Pivot bolt for the arms of a gear puller, 60,000 a year. Each bolt passes through a strap, a yoke lug or jaw, and a second strap, and the arm swings on it.

Distances run from the underside of the head:

- Strap from 0 to 5 mm, middle member from 5 to 20 mm, strap from 20 to 25 mm; with some settings the stack closes to 24.5 mm
- Holes 10.3 mm
- Nut: M10 × 1.5 all-metal lock nut, 9 mm high, 16 mm across flats; it needs two full pitches of bolt beyond it to lock
- Half of the bolts also carry a disc spring under the nut, 1.25 mm high when loaded
- Load on the middle member, across the bolt: 4.8 kN in use, 15.3 kN in an overload
- For some work the nut is drawn to 60 N m
- One spanner size for head and nut
- Damp, oily surroundings

The middle member pulls against two straps, so the bolt is sheared at 5 and 20 mm and bent between them. In the overload the bending is 7.65 kN × 6.25 mm over 98 mm³, about 490 MPa. Class 10.9 yields at 940.

To keep the thread out of both shear planes, the shank is plain and a full 10 mm for 22 mm. A short cone leads down to the thread's blank, and full thread starts at 24.5 mm, just in time for a nut on the closed stack.

The bolt is 40 mm long. With the disc spring fitted, 4.75 mm stands beyond the nut; 1.5 mm of that is the domed end, which leaves just over two pitches.

I make it from 23MnB4 wire. The thread blank is extruded, the head upset and the thread rolled, then the bolt is hardened and zinc plated. The hexagon is 16 mm across flats, like the nut, with a 0.3 mm radius under the head.

The model, in CadQuery:

```python
"""Bolt."""

import math

import cadquery as cq

BOLT_D, BOLT_PITCH, BOLT_AF, BOLT_HEAD_H, BOLT_HEAD_R = 10, 1.5, 16, 6.4, 0.3
BOLT_L, BOLT_DOME_H = 40, 1.5  # the end stands over two pitches beyond the nut, so that the nut locks
BOLT_SHANK_L, BOLT_STEP_L = 22, 1  # plain through both shear planes
BOLT_BLANK_D = BOLT_D - 0.65 * BOLT_PITCH
BOLT_THREAD_Z = -(BOLT_SHANK_L + BOLT_STEP_L + BOLT_PITCH)
NUT_BLANK_D = 18.8
NUT_CHAMFER = 1.2


def bolt_blank():
    """The line round the bolt before its thread is rolled, as radius and height, from the domed end to the top of the head."""
    r, blank, head = BOLT_D / 2, BOLT_BLANK_D / 2, NUT_BLANK_D / 2
    dome_r = (blank**2 + BOLT_DOME_H**2) / (2 * BOLT_DOME_H)
    half = math.atan2(BOLT_DOME_H, blank)
    return (
        cq.Workplane("XZ")
        .moveTo(0, -BOLT_L)
        .threePointArc(
            (dome_r * math.sin(half), dome_r * (1 - math.cos(half)) - BOLT_L),
            (blank, BOLT_DOME_H - BOLT_L),
        )
        .lineTo(blank, -BOLT_SHANK_L - BOLT_STEP_L)
        .lineTo(r, -BOLT_SHANK_L)
        .lineTo(r, -BOLT_HEAD_R)
        .tangentArcPoint((r + BOLT_HEAD_R, 0), relative=False)
        .lineTo(head - NUT_CHAMFER, 0)
        .lineTo(head, NUT_CHAMFER)
        .lineTo(head, BOLT_HEAD_H - NUT_CHAMFER)
        .lineTo(head - NUT_CHAMFER, BOLT_HEAD_H)
        .lineTo(0, BOLT_HEAD_H)
        .close()
    )


r, blank, end = BOLT_D / 2, BOLT_BLANK_D / 2, BOLT_DOME_H - BOLT_L
thread = (
    cq.Workplane("XZ")
    .polyline([(0, end), (blank, end), (r, end + r - blank), (r, BOLT_THREAD_Z), (0, BOLT_THREAD_Z)])
    .close()
    .revolve(360, (0, 0, 0), (0, 1, 0))
)
around_hexagon = (
    cq.Workplane("XY")
    .circle(NUT_BLANK_D)
    .polygon(6, BOLT_AF / math.cos(math.pi / 6))
    .extrude(BOLT_HEAD_H)
)
bolt = bolt_blank().revolve(360, (0, 0, 0), (0, 1, 0)).union(thread).cut(around_hexagon)

result = bolt
```
